200,000 hinge pins a year for the arm of a toy robot. The pin is pushed in once at the factory from one side, and a child must not be able to get it out.

From the hinge's middle plane outward, it passes through these on each side: the inner part, hollow to 3.7 mm and then solid to 7.5 mm, and a fork cheek from 7.5 to 11 mm. All eyes are 4.6 mm across. The cheeks' outer faces have a funnel, 0.9 mm deep at 35 degrees. The hollow is wide enough for anything that comes through the eyes and opens up again.

The arm weighs about 20 g and swings by hand. A push of about 1 N at its tip, 103 mm away, is the usual load. The ends may stand out of the cheeks, but they will be touched.

The only place to catch unseen is the 7.4 mm hollow in the middle, so the pin carries its barbs there and is alike at both ends.

It is 4.4 mm thick, which leaves 0.2 mm of play in the eyes. Two square-ended barbs, 7.0 mm long, bring it to 5.4 mm across, so each catches 0.4 mm behind an eye. A lengthwise slot, 1.6 mm wide and 20.2 mm long, makes two strips that close as the funnel squeezes the barbs. The eye presses a barb at its ends, and the barb hardly bends, so each strip gives 0.4 mm within the 6.6 mm between barb and slot end: 3 × 0.4 × 1.4 / 6.6² gives about 3.9 % strain, which acetal stands for one push, where about 6 % is allowed. The slot ends inside the cheeks and is hidden.

The pin is 31 mm long, stands 4.5 mm proud at each end and has 0.6 mm rounded edges for fingers. Moulding forms barbs and slot in one shot; a plain turned pin would need a clip or a riveted end.

CAD program (build123d, mm):

```python
"""Root pin."""

from build123d import *

HINGE_PIN_D = 4.4
ROOT_PIN = 31
PIN_END = 0.6
FUNNEL = 0.9
PIN_BARB, PIN_SLOT, BARB_PLAY = 0.5, 1.6, 0.4
LUG_HOLLOW = 7.4
LINK_THICK = 18
ROUND_BOSS = 2
ROOT_FACE = LINK_THICK / 2 + ROUND_BOSS
length = ROOT_PIN
face = ROOT_FACE
hollow = LUG_HOLLOW

with BuildPart() as pin:
    Cylinder(HINGE_PIN_D / 2, length, rotation=(0, 90, 0))
    fillet(pin.edges().filter_by(GeomType.CIRCLE), PIN_END)
    with BuildSketch(Plane.YZ):
        SlotOverall(HINGE_PIN_D + 2 * PIN_BARB, HINGE_PIN_D)
    extrude(amount=(hollow - BARB_PLAY) / 2, both=True)
    with BuildSketch():
        SlotOverall(2 * (face - FUNNEL), PIN_SLOT)
    extrude(amount=HINGE_PIN_D, both=True, mode=Mode.SUBTRACT)

result = pin.part
```
